We need the piece that joins two neighbouring AA cells in series in a toy's battery box. The cells lie side by side, 15.2 mm apart, one with its plus pole and one with its minus pole toward the contact. Raised pads on the box's end wall back the contact; the wall itself lies 1.3 mm behind their faces. Measured from those faces, the plus pip rests 5.0 mm away, the minus face 4.3 mm, and guards let the minus face come as near as 3.6 mm. The cells' axes lie 7.6 mm from the open mouth, and the floor is 15.2 mm deep.

The contact slides in from the mouth along the pads, in a gap of 0.3 mm. The wall has ledges, 1.15 mm deep, that face the floor, 2.7 mm from the mouth and 4.9 to 6.75 mm outside the two cell axes. It must stay put when children change cells, carry 2.8 A, and push the cells toward their plus ends. 300,000 a year.

The 0.3 mm gap sets the stock: 0.25 mm hard stainless 301, which is springy and doesn't rust. It is nickel-plated, because the oxide film on bare stainless makes a poor contact for 2.8 A. Stamping gives the whole piece from strip, with no joint in the current's path.

A plate 28.2 mm wide and 13.4 mm high stands on the floor. For each cell a 5 mm finger runs to the mouth end, turns back through 159° on a 1 mm inner radius and runs 7.8 mm toward the cell's middle. The fold faces the mouth, so a cell slides over it without catching.

The fingers are formed about 5° more open than they are drawn, through 154°. Free, the tip is 5.8 mm from the pads. A minus face at 4.3 mm therefore presses it in by 1.5 mm, more than the pip does, and the cell moves toward its plus end. The guard ends the travel at 2.2 mm.

The two outer legs, 3 mm wide and 8 mm long, are bent back 6° and spring out behind the ledges.

CAD program (FreeCAD, mm):

```python
"""Bridge contact, its fingers drawn 5° more closed than they are formed.

z = 0 lies on the pads' faces, with +z toward the cells; +x runs toward the mouth, which lies at x = 1.8.
"""

import math
import FreeCAD as App
import Part
from FreeCAD import Vector

CELL_PITCH = 15.2
CONTACT_T = 0.25
CONTACT_BEND_R = 1
CONTACT_FOLD = 159
CONTACT_W, CONTACT_H, CONTACT_NECK, FINGER_W, FINGER_L = 13, 13.4, 1, 5, 7.8
RELIEF, LEG_L, LEG_SPLAY = 1, 8, 6  # the outer legs are bent back as barbs


def polar(centre, radius, angle):
    angle = math.radians(angle)
    return centre + Vector(radius * math.cos(angle), 0, radius * math.sin(angle))


BRIDGE_FINGERS = (-CELL_PITCH / 2, CELL_PITCH / 2)


def contact_arm(y, width, bend_x, angle, length):
    """A strip that runs along x from the plate, turns through that angle toward +z, and runs on."""
    way, middle = 1 if angle > 0 else -1, CONTACT_BEND_R + CONTACT_T / 2
    centre = Vector(bend_x, y - width / 2, CONTACT_T / 2 + way * middle)
    inner, outer = [
        [polar(centre, radius, share * angle - way * 90) for share in (0, 0.5, 1)]
        for radius in (CONTACT_BEND_R, CONTACT_BEND_R + CONTACT_T)
    ]
    inner_start = Vector(1 - CONTACT_H, inner[0].y, inner[0].z)
    outer_start = Vector(1 - CONTACT_H, outer[0].y, outer[0].z)
    inner_end = polar(inner[2], length, angle)
    outer_end = polar(outer[2], length, angle)
    profile = Part.Wire([
        Part.LineSegment(inner_start, inner[0]).toShape(),
        Part.Arc(*inner).toShape(),
        Part.LineSegment(inner[2], inner_end).toShape(),
        Part.LineSegment(inner_end, outer_end).toShape(),
        Part.LineSegment(outer_end, outer[2]).toShape(),
        Part.Arc(outer[2], outer[1], outer[0]).toShape(),
        Part.LineSegment(outer[0], outer_start).toShape(),
        Part.LineSegment(outer_start, inner_start).toShape(),
    ])
    return Part.Face(profile).extrude(Vector(0, width, 0))


fingers = BRIDGE_FINGERS

half, root = max(fingers) + CONTACT_W / 2, -CONTACT_NECK - LEG_L
leg = (CONTACT_W - FINGER_W) / 2 - RELIEF

plate = Part.makeBox(root - 1 + CONTACT_H, 2 * half, CONTACT_T, Vector(-CONTACT_H, -half, 0))
corners = [e for e in plate.Edges if e.CenterOfMass.x < -CONTACT_H + 0.01 and e.Length < 2 * CONTACT_T]
plate = plate.makeFillet(0.5, corners)

middle = max(fingers) - FINGER_W / 2 - RELIEF
bridge = Part.makeBox(-CONTACT_NECK - (root - 2), 2 * middle, CONTACT_T, Vector(root - 2, -middle, 0))

arms = [contact_arm(y, FINGER_W, 0, CONTACT_FOLD, FINGER_L) for y in fingers]
arms += [
    contact_arm(way * (half - leg / 2), leg, root, -LEG_SPLAY, LEG_L - math.radians(LEG_SPLAY) * CONTACT_BEND_R)
    for way in (1, -1)
]

result = plate.multiFuse([bridge] + arms).removeSplitter()
Part.show(result)
```
